Between a robot's torso shells and its turning neck there is an open ring to close. Use the neck's upright axis as centre and the floor as z = 0.

Front and back shells, 3 mm thick, end in an arc that passes, seen from the front, through (±112, 1,302) and (0, 1,263). Your part continues their outer surface. The neck's foot, 79 mm across, turns just above it at z = 1,312.

Below lies a steel deck at z = 1,240 with three M3 threads, 35.5 mm from the axis, at 35°, 140° and 220° from the robot's left, turning towards its rear. A belt runs round the axis at 29.6 mm radius, between z = 1,247 and 1,257. The neck's shaft is in place before your part goes on, and its hub is 46 mm across. Any screws must be out of sight.

Indoors, touched but not loaded. 60 a year, one each.

The outside is a saddle-shaped band that has to meet two shells and a neck, with long posts underneath. I sinter it in PA12 and paint it, since no cheap tool would release such a shape.

It keeps a 0.4 mm seam to the shells. A lip, 1.6 mm thick, reaches 6 mm under their edges and holds them in line. The flat top ends at z = 1,311, 1 mm under the neck's foot. A 48 mm hole lets the part drop over the 46 mm hub.

Three posts stand on the deck. They are 9.6 mm thick, which leaves about 1 mm to the belt and still gives a 6.6 mm well for the screw head. Each screw clamps a 4 mm floor at the post's foot. The wells open within 39 mm of the axis, so the neck's foot covers them.

CAD program (build123d, mm):

```python
"""Collar."""

import math
from bisect import bisect
from functools import cache
from itertools import accumulate
from build123d import *

def oval(z, half, depth, n=2.2, x=0):
    """A row that is alike in front and behind."""
    return (z, x, half, -depth, depth, 0, n, n, 0)


FORMED_WALL = 3
SEAM = 0.4
FAR = 700
TORSO = (
    oval(810, 112, 87), oval(865, 122, 93, 2.4), oval(915, 134, 100, 2.6), oval(980, 146, 107, 2.8), oval(1060, 158, 111, 3), oval(1110, 164, 112, 3.1), oval(1160, 169, 112, 3.2),
    oval(1200, 171, 109, 3.2), oval(1240, 162, 99, 3.1), oval(1265, 146, 84, 2.8), oval(1278, 131, 74, 2.6), oval(1293, 100, 61, 2.2), oval(1305, 66, 49, 2), oval(1314, 34, 34, 2),
)
HUB_WALL = 4
COLLAR_LOW, COLLAR_END, COLLAR_TOP, LIP = 1263, (112, 1302), 1311, 6
FRAME_TOP = 1240
COLLAR_POSTS = [tuple(Vector(35.5, 0).rotate(Axis.Z, turn))[:2] for turn in (35, 140, 220)]
HUB_D = 46
CLEAR = {3: 3.4, 4: 4.5, 5: 5.5, 6: 6.6, 8: 9}
FRONT = (0, -1, 0)
ON = (Align.CENTER, Align.CENTER, Align.MIN)


def row_at(rows, share):
    """The row at a share of the way up the outline, on a curve through the rows that never overshoots them."""
    steps = [math.hypot(b[0] - a[0], max(abs(v - u) for u, v in zip(a[2:4], b[2:4]))) for a, b in zip(rows, rows[1:])]
    rates = [[(v - u) / h for u, v in zip(a, b)] for a, b, h in zip(rows, rows[1:], steps)]
    slopes = [rates[0], *([2 * p * q / (p + q) if p * q > 0 else 0 for p, q in zip(a, b)] for a, b in zip(rates, rates[1:])), rates[-1]]
    run = [0, *accumulate(steps)]
    k = min(max(bisect(run, share * run[-1]) - 1, 0), len(steps) - 1)
    h, t = steps[k], (share * run[-1] - run[k]) / steps[k]
    return [(1 + 2 * t) * (1 - t) ** 2 * a + t * (1 - t) ** 2 * h * p + t * t * (3 - 2 * t) * b + t * t * (t - 1) * h * q for a, b, p, q in zip(rows[k], rows[k + 1], slopes[k], slopes[k + 1])]


def ring(row, count=16):
    """Evenly spaced points round a row, count to a side."""
    z, x, half, front, back, mid, n_front, n_back, taper = row
    fine = []
    for k in range(401):
        turn = -math.pi / 2 * math.cos(k * math.pi / 400)
        v, rear = math.sin(turn), turn > 0
        width = abs(math.cos(turn)) ** (2 / (n_back if rear else n_front)) * (1 - rear * taper * (math.hypot(v, 0.2) - 0.2))
        fine.append(complex(half * width, mid + v * (back - mid if rear else mid - front)))
    run = [0, *accumulate(abs(b - a) for a, b in zip(fine, fine[1:]))]
    spots = [(bisect(run, s := run[-1] * (k + 0.5) / count) - 1, s) for k in range(count)]
    side = [fine[i] + (fine[i + 1] - fine[i]) * (s - run[i]) / (run[i + 1] - run[i]) for i, s in spots]
    return [Vector(x - p.real, p.imag, z) for p in side[::-1]] + [Vector(x + p.real, p.imag, z) for p in side]


def hoop(points):
    return Wire([Edge.make_spline(points, periodic=True, parameters=list(range(len(points) + 1)))])


@cache
def skin(rows, depth=0, count=22, levels=26):
    """The solid that lies depth under the outside of a body."""
    hoops = []
    for k in range(levels + 1):
        below, here, above = (ring(row_at(rows, (k + step) / levels), count) for step in (-0.3, 0, 0.3))
        normals = [(here[(i + 1) % len(here)] - here[i - 1]).cross(above[i] - below[i]).normalized() for i in range(len(here))]
        if k in (0, levels):
            normals = [Vector(n.X, n.Y) / (1 - n.Z**2) for n in normals]
        hoops.append(hoop([p - n * depth for p, n in zip(here, normals)]))
    return Solid.make_loft(hoops)


def neckline(lower=0):
    """What the collar takes of the torso, seen from the front."""
    with BuildSketch() as cut:
        with BuildLine():
            x, z = COLLAR_END
            arc = ThreePointArc((-x, z - lower), (0, COLLAR_LOW - lower), (x, z - lower))
            Polyline(arc @ 1, (x, COLLAR_TOP), (-x, COLLAR_TOP), arc @ 0)
        make_face()
    return cut.face()


sunk = FORMED_WALL + SEAM
with BuildPart() as collar:
    extrude(Plane.XZ * neckline(-SEAM), FAR, FRONT, both=True)
    add(skin(TORSO), mode=Mode.INTERSECT)
    # Lip under chest and back
    with BuildPart():
        extrude(Plane.XZ * neckline(LIP), FAR, FRONT, both=True)
        add(skin(TORSO, sunk), mode=Mode.INTERSECT)
    with BuildPart(mode=Mode.SUBTRACT):
        add(skin(TORSO, sunk + 1.6))
        split(bisect_by=Plane.XY.offset(COLLAR_TOP - 4), keep=Keep.BOTTOM)
    # Posts down to the shoulder frame; the neck hides their wells
    with Locations([(x, y, FRAME_TOP) for x, y in COLLAR_POSTS]):
        Cylinder(4.8, COLLAR_TOP - FRAME_TOP - 1, align=ON)
        Hole(CLEAR[3] / 2)
        with Locations((0, 0, HUB_WALL)):
            Cylinder(3.3, FAR, align=ON, mode=Mode.SUBTRACT)
    with Locations((0, 0, COLLAR_TOP)):
        Hole(HUB_D / 2 + 1)

result = collar.part
```
